The wire basket of a small desk-top shopping cart needs a tie round the outside, near its top. Take the centre of the front wall's wires as datum, in the plane of the basket's top.

Five front wires, 1.6 mm thick, stand 8.8 mm apart about the middle. Seven ribs of the same wire rise on each side, from 11.9 to 83.7 mm behind the datum. Their centres are 26.0 mm from the middle at the foremost rib and 33.8 at the rearmost, in a straight line. The handle's legs meet the outside of your part 88 and 101 mm behind the datum. A 2.0 mm wire hoop rests on top. The rear must stay open for a gate.

A push on the handle sends up to 10 N along each side. We make 200,000 carts a year, bright all over, and some will stand in bathrooms.

The tie runs round three sides and leaves the gate's side open, so it is a U of mild steel wire, bent on the wire bender and chromed with the basket.

I choose 1.8 mm. The 10 N along a side is only 4 MPa over 2.5 mm², so stiffness in handling and a sound weld matter more than strength. Crossed wires sink about 0.3 mm into each other at a resistance weld, which puts the belt's centre line 1.4 mm outside the ribs and the front wires. That gives 52 mm across the front, 74.2 at the tails and 103 of length.

The sides are straight, so all seven ribs touch, and the front corners have a 3.5 mm radius. The tails run on past the last rib and end about 1 mm behind the centre of the rear handle leg, with 0.2 mm chamfers against scratching.

CAD program (CadQuery, mm):

```python
"""Upper belt.

The origin is the middle of the front run's centre line, 1.4 mm in front of
the brief's datum. Y points to the front, so the tails lie at -Y; Z points up.
"""

import math

import cadquery as cq

BELT_D = 1.8
END_CHAMFER = 0.2
RIM_R = 3.5
UPPER_L, UPPER_FRONT_W, UPPER_REAR_W = 103, 52, 74.2

# the bends between the front run and the two sides
bend = math.atan2(UPPER_L, (UPPER_REAR_W - UPPER_FRONT_W) / 2)
setback = RIM_R * math.tan(bend / 2)
front_x = UPPER_FRONT_W / 2 - setback
side_x = UPPER_FRONT_W / 2 + setback * math.cos(bend)
side_y = -setback * math.sin(bend)

line = (
    cq.Workplane("XY")
    .moveTo(-UPPER_REAR_W / 2, -UPPER_L)
    .lineTo(-side_x, side_y)
    .tangentArcPoint((-front_x, 0), relative=False)
    .lineTo(front_x, 0)
    .tangentArcPoint((side_x, side_y), relative=False)
    .lineTo(UPPER_REAR_W / 2, -UPPER_L)
    .wire()
)

start = cq.Plane(
    origin=(-UPPER_REAR_W / 2, -UPPER_L, 0),
    xDir=(0, 0, 1),
    normal=(math.cos(bend), math.sin(bend), 0),
)

result = (
    cq.Workplane(start)
    .circle(BELT_D / 2)
    .sweep(line)
    .faces("%PLANE")
    .edges()
    .chamfer(END_CHAMFER)
)
```
